The sensor mast of a fire robot has to stand above a water pipe. Design what carries it. Datum: the mast's axis at the hull platform's top face, x forward.

The pipe runs along x, 114.3 mm across, with its centre 60 mm up. The platform offers M12 threads at x −50 and 130, y ±156. The mast's foot, 146 mm across, must sit 180 mm up; it takes four M8 screws, in 9 mm holes on a 130 mm circle, at 45°. Its drive screw comes down the axis with a 21 mm sleeve.

The lifting motor stands on the same level at x 110, with a 32 mm pilot and M5 screws on a 58 mm square. Two gears, 84 and 144 mm across, turn below on these axes, 14 to 28 mm under that level, with 0.2 mm of backlash when the axes are 110 mm apart.

On a 25° ramp the raised head bends the joint with about 80 N m. Outdoors, wet; 60 a year.

The pipe rules out a central column, so I make a bridge: one strip of 8 mm S235, laser-cut and bent four times, with two legs and two outward feet.

The legs stand 220 mm apart inside. That leaves 53 mm on each side of the pipe and 38 mm beside the larger gear. The strip is 240 mm long, from 80 mm behind the mast's axis to 160 mm ahead, so mast and motor share one flat top. The distance between their holes is cut by the laser in a single setting and doesn't depend on a weld.

Both axes have a 32.3 mm hole. One locates the motor's pilot, the other passes the screw's sleeve. So only its screws place the mast's foot: it can shift 0.5 mm in its 9 mm holes, and the motor 0.15 mm. Brought 0.65 mm closer, the gears would need 0.47 mm of backlash, have 0.2 mm, and jam. The fitter therefore slides the foot until the gears turn freely with about 0.2 mm of backlash all the way round, and only then tightens its M8 screws. The M8 and M5 holes are tapped in the 8 mm top, so no nuts sit near the gears. The feet have 13.5 mm holes outside the legs, where a key reaches them from above. At 80 N m stress is no concern; the thickness serves stiffness and threads. Bare S235 would rust in the wet, so the stool is painted after tapping, with its threads plugged.

The model, in FreeCAD:

```python
"""Mast stool."""

import math
import FreeCAD as App
import Part
from FreeCAD import Vector

X = Vector(1, 0, 0)
SIDES = (1, -1)
CLEAR = {3: 3.4, 4: 4.5, 5: 5.5, 6: 6.6, 8: 9, 10: 11, 12: 13.5, 16: 17.5, 20: 22}
SLIP = 0.3
PLATFORM_Z = 608
PLATFORM_T = 12
PLATFORM_TOP = PLATFORM_Z + PLATFORM_T
FOOT_T = 8
MODULE = 2
WORM_BEARING = (15, 32, 9)
MOTOR_HOLES = 58
STOOL_Z, STOOL_Y, STOOL_X, STOOL_SCREW_Y, MAST_PCD = 800, 114, (-80, 160), 156, 130
MAST_TEETH = (70, 40)
MAST_CENTRES = MODULE * sum(MAST_TEETH) / 2


def polar(radius, angle):
    return radius * math.cos(math.radians(angle)), radius * math.sin(math.radians(angle))


def circle_of(diameter, count, start=0):
    return [polar(diameter / 2, start + 360 * k / count) for k in range(count)]


def corners_of(length, width):
    return [(a * length / 2, b * width / 2) for a in SIDES for b in SIDES]


def shifted(spots, by):
    return [(a + by[0], b + by[1]) for a, b in spots]


def drilled(spots, z, diameter, depth):
    """Cutters for upright holes through a plate whose upper face is at z."""
    return [Part.makeCylinder(diameter / 2, depth + 1, Vector(a, b, z - depth - 0.5)) for a, b in spots]


def rounded(shape, corners, radius):
    """Fillets the edges along X that pass through the given (y, z) corners."""
    edges = [
        e for e in shape.Edges
        if abs(e.BoundBox.XLength - (STOOL_X[1] - STOOL_X[0])) < 0.01
        and any(math.hypot(e.CenterOfMass.y - y, e.CenterOfMass.z - z) < 0.01 for y, z in corners)
    ]
    return shape.makeFillet(radius, edges)


STOOL_SPOTS = [(x, s * STOOL_SCREW_Y) for x in (STOOL_X[0] + 30, STOOL_X[1] - 30) for s in SIDES]

top, m = STOOL_Z - PLATFORM_TOP - FOOT_T / 2, FOOT_T / 2
bend = 10
foot_end = STOOL_SCREW_Y + 22
inside, outside = STOOL_Y - m, STOOL_Y + m

# The section of the folded strip, with sharp corners
half = [
    (inside, top - m), (inside, 0), (foot_end, 0),
    (foot_end, FOOT_T), (outside, FOOT_T), (outside, top + m),
]
outline = half + [(-y, z) for y, z in half[::-1]]
points = [Vector(STOOL_X[0], y, z) for y, z in outline]
section = Part.Face(Part.makePolygon(points + points[:1]))
stool = section.extrude(X * (STOOL_X[1] - STOOL_X[0]))

# Inner and outer faces of the four bends
stool = rounded(stool, [(s * y, z) for s in SIDES for y, z in ((inside, top - m), (outside, FOOT_T))], bend)
stool = rounded(stool, [(s * y, z) for s in SIDES for y, z in ((inside, 0), (outside, top + m))], bend + FOOT_T)

holes = drilled(STOOL_SPOTS, FOOT_T, CLEAR[12], FOOT_T)
holes += drilled([(0, 0), (MAST_CENTRES, 0)], top + m, WORM_BEARING[1] + SLIP, FOOT_T)
holes += drilled(circle_of(MAST_PCD, 4, 45), top + m, 8, FOOT_T)
holes += drilled(shifted(corners_of(MOTOR_HOLES, MOTOR_HOLES), (MAST_CENTRES, 0)), top + m, 5, FOOT_T)

result = stool.cut(Part.makeCompound(holes))
Part.show(result)
```
